This plate closes the underside of a small racing quadcopter's frame and carries its battery. From the craft's centre, x forward, M3 screws with 6 mm countersunk heads come up through it at (±10, ±10) and (±19.1, ±19.1) mm. They clamp four arms, 9 mm wide, that lie on its top face along the diagonals. A 16 mm strap crosses the top face from side to side at x = 0, turns down over both edges and pulls with up to 27 N; the battery lies flat against a rubber pad on the underside. Four other screws, with 5.7 mm heads, sit above it at (22.5, ±11) and (-26, ±11) and must stay within reach of a key from below. We need 200 a year, for use in dust and frequent crashes.

The part is flat and the numbers are small, so I rout it from 2 mm phenolic laminate. Taken as a beam 29 mm wide between screws 20 mm apart, the strap's pull, spread over the middle 16 mm, gives 27 × (20 / 4 - 16 / 8) / (29 × 2² / 6) = 4.2 MPa, which is little.

The battery needs a flush face, so all eight holes are countersunk from below to 6.4 mm. That leaves 0.4 mm of plain hole above each cone, so the screws must not be overtightened.

Four lobes, as wide as the arms, reach 31.5 mm from the centre, past the outer screws. Between them the sides draw in to a waist 29 mm across, and the lobes' flanks keep the strap from wandering. The whole top edge has a 0.5 mm bevel, because a sharp one would saw at the strap. Front and rear edges stop at x = ±17.5, short of the four other screw heads, so a key reaches those without the frame coming apart.

CAD program (OpenSCAD, mm):

```openscad
// Bottom plate.

$fn = 96;
eps = 0.01;

M3_CLEAR = 3.2;
COUNTERSINK_D = 6.4;
ARM_W = 9;
PLATE_T = 2;
STRAP_EDGE = 0.5;
STACK = 20;  // standard 20 x 20 stack; its screws are the arms' inner screws too
INNER_SCREW_R = STACK / sqrt(2);
OUTER_SCREW_R = 27;
LOBE_R = 31.5;
LOBE_CORNER = 2.4;
WAIST = 14.5;
BOTTOM_NOSE = 17.5;
BEARINGS = [225, 315, 45, 135];  // rear right, front right, front left, rear left

// The arc that rounds corner p between its neighbours a and b, on an anticlockwise outline moved inwards by inset.
function corner_arc(a, p, b, radius, inset) =
    let (
        u = (p - a) / norm(p - a),
        v = (b - p) / norm(b - p),
        turn = atan2(cross(u, v), u * v),
        side = sign(turn),
        centre = p + (v - u) * radius / abs(cross(u, v)),
        start = atan2(u.y, u.x) - 90 * side,
        steps = $fn / 4
    )
    [for (i = [0 : steps])
        let (angle = start + turn * i / steps)
        centre + (radius - side * inset) * [cos(angle), sin(angle)]];

// A polygon of [x, y, radius] corners, moved inwards by inset.
function rounded(corners, inset = 0) =
    let (
        n = len(corners),
        xy = [for (c = corners) [c.x, c.y]]
    )
    [for (i = [0 : n - 1])
        each corner_arc(xy[(i + n - 1) % n], xy[i], xy[(i + 1) % n], corners[i].z, inset)];

function both_sides(half) =
    concat(half, [for (i = [len(half) - 1 : -1 : 0]) [half[i].x, -half[i].y, half[i].z]]);

// The corners of the plate's lobe under one arm, anticlockwise.
function lobe(bearing) =
    [for (side = [-1, 1])
        [LOBE_R * cos(bearing) - side * ARM_W / 2 * sin(bearing),
         LOBE_R * sin(bearing) + side * ARM_W / 2 * cos(bearing),
         LOBE_CORNER]];

LOBE_SHIFT = ARM_W / sqrt(2);  // a lobe's edge lies this far from the diagonal, along X or Y
WAIST_CORNERS = [
    each lobe(45),
    [WAIST - LOBE_SHIFT, WAIST, 3],
    [LOBE_SHIFT - WAIST, WAIST, 3],
    each lobe(135)
];

nose = [BOTTOM_NOSE, BOTTOM_NOSE - LOBE_SHIFT, 3];

// A plate with its top edge chamfered.
module chamfered_plate(corners, thickness, edge) {
    outline = rounded(corners);
    top = rounded(corners, edge);
    n = len(outline);
    polyhedron(
        points = [
            for (p = outline) [p.x, p.y, 0],
            for (p = outline) [p.x, p.y, thickness - edge],
            for (p = top) [p.x, p.y, thickness]
        ],
        faces = [
            [for (i = [0 : n - 1]) i],
            for (ring = [0, n], i = [0 : n - 1])
                let (j = (i + 1) % n)
                each [
                    [ring + i, ring + n + i, ring + n + j],
                    [ring + i, ring + n + j, ring + j]
                ],
            [for (i = [n - 1 : -1 : 0]) 2 * n + i]
        ],
        convexity = 6
    );
}

// A screw hole, countersunk at 90 degrees from the underside.
module countersunk_hole() {
    sink = (COUNTERSINK_D - M3_CLEAR) / 2;
    translate([0, 0, -eps])
        cylinder(d = M3_CLEAR, h = PLATE_T + 2 * eps);
    translate([0, 0, -eps])
        cylinder(r1 = COUNTERSINK_D / 2 + eps, r2 = M3_CLEAR / 2, h = sink + eps);
}

module arm_screws(radius) {
    for (bearing = BEARINGS)
        rotate([0, 0, bearing])
            translate([radius, 0, 0])
                children();
}

difference() {
    chamfered_plate(
        both_sides([nose, each WAIST_CORNERS, [-nose.x, nose.y, nose.z]]),
        PLATE_T, STRAP_EDGE
    );
    arm_screws(INNER_SCREW_R) countersunk_hole();
    arm_screws(OUTER_SCREW_R) countersunk_hole();
}
```
